A sleeve sliding on the tail shaft of a model helicopter sets the pitch of the two tail blades. This part is fixed to the sleeve and moves the blades' links.

- Datum: the outer face of the sleeve's ball bearing. The bearing's inner ring reaches 8.3 mm in diameter; its outer ring starts at 8.7 mm and does not spin.
- The sleeve's end is brass, knurled to 6.8 mm, and stands 7.5 mm out from the datum.
- Two links hinge 7 mm out from the datum, 12 mm to each side of the shaft. They lie on opposite faces, each on an M2 screw that reaches 5.5 mm beyond its bush.
- Up to 14 N at each link, if the servo stalls; 7,200 rpm.
- At mid-travel the blade grips begin 18 mm from the datum, and the sleeve moves up to 6 mm toward them.
- 1,000 a year.

It spins at 7,200 rpm, so I keep it small, light and symmetrical: a hub with two arms, moulded in glass-filled nylon.

The bore is 6.72 mm and is pressed on to the 6.8 mm knurl, which bites into the nylon and carries both thrust and turning. No screw is needed in a hub this small.

The hub starts with a foot 8.5 mm across and 1 mm high. It bears on the inner ring and misses the outer one. Above the foot the hub grows to 11.5 mm, for 2.4 mm of wall round the knurl.

The arms are 5.4 mm square with round ends. Their M2 threads run right through, so one hole serves a link on either face and takes almost the whole screw. They are drilled and tapped in a jig. The arms' outer side is 9.7 mm from the datum, which leaves more than 2 mm to the grips at full travel.

The model, in CadQuery:

```python
"""Pitch yoke."""

import math
import cadquery as cq

SIDES = (1, -1)
DRAFT = 0.7  # degrees, on moulded walls
SLIDER_BEARING = (7, 11, 3, 12.2, 0.6)  # MF117
TAIL_ARM = 12
YOKE_T = 5.4
YOKE_HINGE = 7


def drafted(length):
    """What a moulded diameter changes by over this length."""
    return 2 * abs(length) * math.tan(math.radians(DRAFT))


YOKE_HUB = 7.5
SLIDER_SHOULDER = 8.5
KNURL_D = SLIDER_BEARING[0] - 0.2  # the knurl that holds the yoke passes through the bearings
YOKE_HOLES = [(s * TAIL_ARM, YOKE_HINGE) for s in SIDES]

# shoulder and hub, drafted both ways from the hinge line
hub = (
    cq.Workplane("YZ")
    .polyline([
        (0, 0),
        (SLIDER_SHOULDER / 2, 0),
        (SLIDER_SHOULDER / 2, 1),
        ((11.5 - drafted(YOKE_HINGE - 1)) / 2, 1),
        (11.5 / 2, YOKE_HINGE),
        ((11.5 - drafted(YOKE_HUB - YOKE_HINGE)) / 2, YOKE_HUB),
        (0, YOKE_HUB),
    ])
    .close()
    .revolve(360, (0, 0), (0, 1))
)

arms = (
    cq.Workplane("YZ")
    .center(0, YOKE_HINGE)
    .slot2D(2 * TAIL_ARM + 5.4, 5.4)
    .extrude(YOKE_T / 2, both=True)
)

bore = cq.Workplane("XY").circle(KNURL_D / 2 - 0.04).extrude(15, both=True)
holes = cq.Workplane("YZ").pushPoints(YOKE_HOLES).circle(2 / 2).extrude(YOKE_T, both=True)

result = hub.union(arms).cut(bore).cut(holes)
```
